An oily hand pulls a steel spanner sideways through this part with up to 880 N, centred 82 mm from the part's inner end, and up to 10 degrees off square, which adds about 150 N along the handle. It goes over a flat steel tang that measures 16 × 9.5 mm at that inner end and narrows by 0.5 degrees a side over its 126 mm length; each broad face has five round-topped cross ribs, 9 mm long and 1.3 mm high, every 12 mm from 72 mm outward. It must stay on without glue, yet be replaceable when torn, and 10,000 are needed a year.

Without glue, the hold has to come from stretch and shape. I choose an oil-resistant TPE of 75 Shore A, injection moulded with a pocket 0.4 mm under the tang on every side. Grooves in the pocket take the ribs and resist the 150 N pull, while the flat section stops turning. A torn grip can be cut off.

The outside is 26.5 × 17 mm at the swell, narrows to a waist, then flares to 30.5 mm so that the hand cannot slide off the end. Dimples 0.9 mm deep on both broad faces help an oily palm. They point along the opening of the two mould halves, so they release cleanly.

A closed pocket would trap air as the tang goes in, so a vent runs through the 6 mm butt, 2 mm across at its outer end and wider at the pocket. In the mould, the core's pilot forms it and is held there by the halves. The flare's 8.7 mm side walls cool slowly, which I accept for the hand stop.

CAD program (build123d, mm):

```python
"""Grip. x = 0 is at the tips of the spanner's jaws, so the grip's inner end is at x = -98 and its butt at x = -230; z = 0 is the mould's parting plane."""

from math import radians, tan
from build123d import *

LENGTH = 230
SHANK_W, SHANK_T = 16, 9.5
SHANK_FALL = 0.6
EDGE_R = 2.5
FORGE_DRAFT = 5  # leaves a faint ridge along the sides
TANG_L = 126
TANG_TAPER = 0.5  # degrees a side, the draft of the grip's core
TANG_END_R = 2
RIB_R, RIB_H, RIB_L, RIB_ROOT_R = 1.5, 1.3, 9, 0.5  # forged across both faces of the tang, to lock in the grip's grooves
RIB_X, RIB_PITCH, RIBS = -170, 12, 5
MOUTH_X, FLARE_X, FLARE_T = -98, -222.5, 18
GRIP_ROWS = [  # x, width, thickness, fullness (0.55 is an ellipse)
    (MOUTH_X, 19.5, 13, 0.84),
    (-119, 24.5, 16, 0.73),
    (-140, 26.5, 17, 0.68),
    (-161, 25.5, 17, 0.68),
    (-182, 24, 16, 0.68),
    (-203, 25.5, 16, 0.67),
    (FLARE_X, 30.5, FLARE_T, 0.62),
]
BUTT_ROWS = [(-228.5, 24, 13, 0.55), (-229.5, 18, 9.5, 0.55), (-LENGTH, 12, 6, 0.55)]
GRIP_EDGE_R = 1.2
STRETCH = 0.4  # the pocket is this much under the tang on each side
VENT_D = 2  # in the butt: lets the air out ahead of the tang
VENT_TAPER = 8  # degrees a side, widening to the pocket
DIMPLE_R, DIMPLE_DEPTH = 1, 0.9
DIMPLE_X, DIMPLE_PITCH, DIMPLE_SPACING = -116, 5, 4.5
DIMPLE_RANKS = [1, 2] + [4] * 17


def forged_section(x, width, top, bottom, top_fall, bottom_fall):
    """Flat top and bottom, round edges, and convex sides that leave the parting at the draft angle."""
    with BuildSketch(Plane.YZ.offset(x)) as section:
        with BuildLine():
            for z, fall in ((top, top_fall), (bottom, bottom_fall)):
                side = TangentArc((width / 2, 0), (width / 2 - fall, z), tangent=(-abs(z) * tan(radians(FORGE_DRAFT)), z))
                mirror(side, about=Plane.YZ)
                Line((width / 2 - fall, z), (fall - width / 2, z))
        make_face()
        fillet([corner for corner in section.vertices() if abs(corner.Y) > 1], EDGE_R)
    return section.sketch


def shank_section(x, less=0):
    return forged_section(x, SHANK_W - 2 * less, SHANK_T / 2 - less, less - SHANK_T / 2, SHANK_FALL, SHANK_FALL)


def tang(less=0):
    taper = tan(radians(TANG_TAPER))
    with BuildPart() as bar:
        loft([shank_section(MOUTH_X, less), shank_section(MOUTH_X - TANG_L, less + TANG_L * taper)])
        fillet(bar.faces().sort_by(Axis.X)[0].edges(), TANG_END_R)
        # Ribs with round ends and roots
        with BuildSketch():
            SlotOverall(RIB_L, 2 * RIB_R, rotation=90)
            split(bisect_by=Plane.YZ)
        rib = revolve(axis=Axis.Y, mode=Mode.PRIVATE)
        for k in range(RIBS):
            x = RIB_X - k * RIB_PITCH
            z = SHANK_T / 2 - less - (MOUTH_X - x) * taper + RIB_H - RIB_R
            with Locations((x, 0, z), (x, 0, -z)):
                add(rib)
            fillet(bar.edges(Select.NEW), RIB_ROOT_R)
    return bar.part


def grip_section(x, width, thick, fullness):
    with BuildSketch(Plane.YZ.offset(x)) as section:
        with BuildLine():
            for y, z in ((width / 2, thick / 2), (-width / 2, -thick / 2)):
                Bezier((y, 0), (y, fullness * z), (fullness * y, z), (0, z))
                Bezier((0, z), (-fullness * y, z), (-y, fullness * z), (-y, 0))
        make_face()
    return section.sketch


def grip_outside():
    """The grip without its pocket: what the mould's halves form."""
    with BuildPart() as grip:
        # Swell, waist and flare, then the butt's chamfer and its low dome
        for rows in (GRIP_ROWS, (GRIP_ROWS[-1], BUTT_ROWS[0]), BUTT_ROWS):
            loft([grip_section(*row) for row in rows])
        fillet(grip.edges().filter_by(Plane.YZ).sort_by(Axis.X)[1:], GRIP_EDGE_R)
        # Dimples on both faces
        centres = []
        for rank, count in enumerate(DIMPLE_RANKS):
            for k in range(count):
                x, y = DIMPLE_X - rank * DIMPLE_PITCH, (k - (count - 1) / 2) * DIMPLE_SPACING
                skin = max(hit.Z for hit, _ in grip.part.find_intersection_points(Axis((x, y, 0), (0, 0, 1))))
                centres += [(x, y, side * (skin + DIMPLE_R - DIMPLE_DEPTH)) for side in (1, -1)]
        with Locations(centres):
            Sphere(DIMPLE_R, mode=Mode.SUBTRACT)
    return grip.part


def grip_inside():
    """The grooved pocket and its vent: what the mould's core forms."""
    with BuildPart() as pocket:
        add(tang(STRETCH))
        with BuildSketch(Plane.YZ.offset(-LENGTH)):
            Circle(VENT_D / 2)
        extrude(amount=LENGTH + MOUTH_X - TANG_L, taper=-VENT_TAPER)
    return pocket.part


with BuildPart() as grip:
    add(grip_outside())
    add(grip_inside(), mode=Mode.SUBTRACT)

result = grip.part
```
